- One of two side walls that hold a vertical ram's guide blocks in front of a gantry deck.
- Datum: ram axis at pinion height. x up, y outward, z towards the deck.
- Two guide blocks bolt on at y = 56.5, centred on z = 0 at x = -3 and -67. Each is 61.4 long and 34 wide, with M4 threads 26 × 26 apart.
- Base plate: top face at x = -52, from z = 35 to 155; M5 screws at y = 63.5, z = 43, 95 and 141.
- Two gussets against y = 68.5, at z = 55 and 149.5; M4 screws at x = -27 and 4.
- Tie plate and stop bar against z = -31: M5 screws at y = 63.5, x = 19, -9, -77.5 and -94.5; 4 mm pin at x = -86, in a slot in the bar that runs along y.
- A falling ram's bumper lands at x = 28, over y = 47 to 63 and z = -38 to 38, with about 8 kN. A pocket in its face, over y = 47 to 58 and z = -18 to 18, clears the upper block.
- The blocks alone set the wall's position.
- 300 a year.

The wall has to reach from the base plate to both blocks, so it is a 10 mm thick wall of 6061 with a tail down to x = -100. It is milled, since 300 a year won't pay for a casting tool.

The inner face carries a seat raised 2 mm for the blocks. Beside it a shoulder at z = 17 lines both blocks up on the same edge.

The bumper is wider than the wall's end, so two lugs stand 11.5 mm inward, one on each side of the upper block, and take its full width.

The landing force acts 35 mm outside the base plate's edge and tips the wall. That is 280 N m, and with screws up to z = 141 the furthest one sees only about 2 kN.

Base plate, tie plate and stop bar screw into threads in the wall's edges, and the gusset holes are clearance holes. The wall can therefore settle on its blocks before anything is tightened.

The part in CadQuery (millimetres):

```python
"""Far wall.

y = 0 is its plain inner face, at y = 58.5 from the ram's axis; x and z are the brief's.
Names and comments here take +z as up and +x as the front.
"""

import math
import cadquery as cq

PRESS = 0.02  # interference of a press fit
METRIC = {
    4: {"clear": 4.5, "bore": 8, "sink": 4.5},
    5: {"pitch": 0.8, "core": 4.2},
}
RUN_OUT = 3  # pitches drilled beyond a blind thread
DRILL_POINT = 140
DOWEL_D = 4
DOWEL_IN = 9
SIDES = (-1, 1)


def corners(across, high):
    return [(a * across / 2, b * high / 2) for b in SIDES for a in SIDES]


RAM_W = 60
RAIL_SEAT_DEPTH = 1.5
RAIL_SEAT_Y = RAM_W / 2 - RAIL_SEAT_DEPTH
BLOCK_H = 28
BLOCK_W = 34
BLOCK_HOLES = 26
BLOCKS_X = (-3, -67)
PLATE_T = 10
INSIDE_R = 6.5  # milled inside corners
BASE_X = -52
CARRIAGE_TOP = 155
WALL_Y = 58.5  # inner faces
WALL_END_X, WALL_LOW, WALL_CHAMFER = 28, -31, 16
TAIL_X, TAIL_TOP, TAIL_LOW = -100, 28, -18  # carries the second block
BLOCK_SEAT = WALL_Y - RAIL_SEAT_Y - BLOCK_H  # raised on each wall's inner face
BLOCK_LEDGE = BLOCK_SEAT + 3  # the shoulder that both blocks are pushed up against
STRIKER_L, STRIKER_GAP = 14, 1  # a lug above and one below the front block take the bumper's whole width
WALL_SCREWS_Z = (43, 95, 141)
GUSSETS_Z = (55, 149.5)
GUSSET_SCREWS = (25, 56)
TIE_W = 46
TIE_SCREWS = 28
TIE_THREAD = 11.5
BAR_W = 28
BAR_SCREWS = 17
BAR_THREAD = 9.5
TIE_X, BAR_X = WALL_END_X - TIE_W / 2, TAIL_X + BAR_W / 2
THREAD_M5 = 13
BLOCK_SCREWS = [(x + dx, z) for x in BLOCKS_X for dx, z in corners(BLOCK_HOLES, BLOCK_HOLES)]
STOP_W, STOP_H = 126, 76
BUMPER_W = 16
BUMPER_Y = (STOP_W - BUMPER_W) / 2
STRIKER_H, STRIKER_TOP = WALL_Y - BUMPER_Y + BUMPER_W / 2, STOP_H / 2


def blind_hole(d, depth, drill, drilled, chamfer=0):
    """A hole's cutter, from its mouth at the origin up along +z."""
    mouth = [(d / 2 + chamfer, 0), (d / 2, chamfer)] if chamfer else [(d / 2, 0)]
    tip = drilled + drill / 2 / math.tan(math.radians(DRILL_POINT / 2))
    profile = [(0, 0), *mouth, (d / 2, depth), (drill / 2, depth), (drill / 2, drilled), (0, tip)]
    return cq.Workplane("XZ").polyline(profile).close().revolve(360, (0, 0), (0, 1))


def tapped_m5(depth):
    screw = METRIC[5]
    return blind_hole(5, depth, screw["core"], depth + RUN_OUT * screw["pitch"])


inside = [(TAIL_X + BAR_W, TAIL_LOW), (WALL_END_X - TIE_W, TAIL_LOW), (BASE_X, TAIL_TOP)]
outline = [
    (TAIL_X, WALL_LOW), (TAIL_X + BAR_W, WALL_LOW), *inside[:2], (WALL_END_X - TIE_W, WALL_LOW), (WALL_END_X, WALL_LOW),
    (WALL_END_X, CARRIAGE_TOP - WALL_CHAMFER), (WALL_END_X - WALL_CHAMFER, CARRIAGE_TOP), (BASE_X, CARRIAGE_TOP),
    inside[2], (TAIL_X, TAIL_TOP),
]
length, edge = WALL_END_X - TAIL_X, BLOCK_W / 2
raised = (  # on the inner face, from the front end: length, lower and upper edge, height
    (length, WALL_LOW, edge, BLOCK_SEAT),
    (length, edge, STRIKER_TOP, BLOCK_LEDGE),
    (STRIKER_L, edge, STRIKER_TOP, STRIKER_H),
    (STRIKER_L, WALL_LOW, -edge - STRIKER_GAP, STRIKER_H),
)

# the stepped thickness, trimmed to the outline
steps = cq.Workplane("XZ", origin=(TAIL_X, PLATE_T, WALL_LOW)).box(
    length, CARRIAGE_TOP - WALL_LOW, PLATE_T, centered=False
)
for long, low, top, high in raised:
    steps = steps.union(
        cq.Workplane("XZ", origin=(WALL_END_X - long, 0, low)).box(long, top - low, high, centered=False)
    )
wall = (
    cq.Workplane("XZ", origin=(0, PLATE_T, 0))
    .polyline(outline)
    .close()
    .extrude(PLATE_T + STRIKER_H)
    .edges("|Y")
    .filter(lambda e: (round(e.Center().x), round(e.Center().z)) in inside)
    .fillet(INSIDE_R)
    .intersect(steps)
)

# block screws and gusset screws, from the outer face
outer = cq.Workplane("ZX", origin=(0, PLATE_T, 0))
wall = (
    wall.copyWorkplane(outer)
    .pushPoints([(z, x) for x, z in BLOCK_SCREWS])
    .cboreHole(METRIC[4]["clear"], METRIC[4]["bore"], METRIC[4]["sink"])
)
wall = (
    wall.copyWorkplane(outer)
    .pushPoints([(z, BASE_X + x) for z in GUSSETS_Z for x in GUSSET_SCREWS])
    .hole(METRIC[4]["clear"])
)

# base plate screws
base_screw = tapped_m5(THREAD_M5).rotate((0, 0, 0), (0, 1, 0), 90)
for z in WALL_SCREWS_Z:
    wall = wall.cut(base_screw.translate((BASE_X, PLATE_T / 2, z)))

# tie plate screws and stop bar screws
for s in SIDES:
    wall = wall.cut(tapped_m5(TIE_THREAD).translate((TIE_X + s * TIE_SCREWS / 2, PLATE_T / 2, WALL_LOW)))
    wall = wall.cut(tapped_m5(BAR_THREAD).translate((BAR_X + s * BAR_SCREWS / 2, PLATE_T / 2, WALL_LOW)))

# stop bar dowel
dowel = blind_hole(DOWEL_D - PRESS, DOWEL_IN + 1, DOWEL_D - 0.2, DOWEL_IN + 2, chamfer=0.3)
wall = wall.cut(dowel.translate((BAR_X, PLATE_T / 2, WALL_LOW)))

result = wall
```
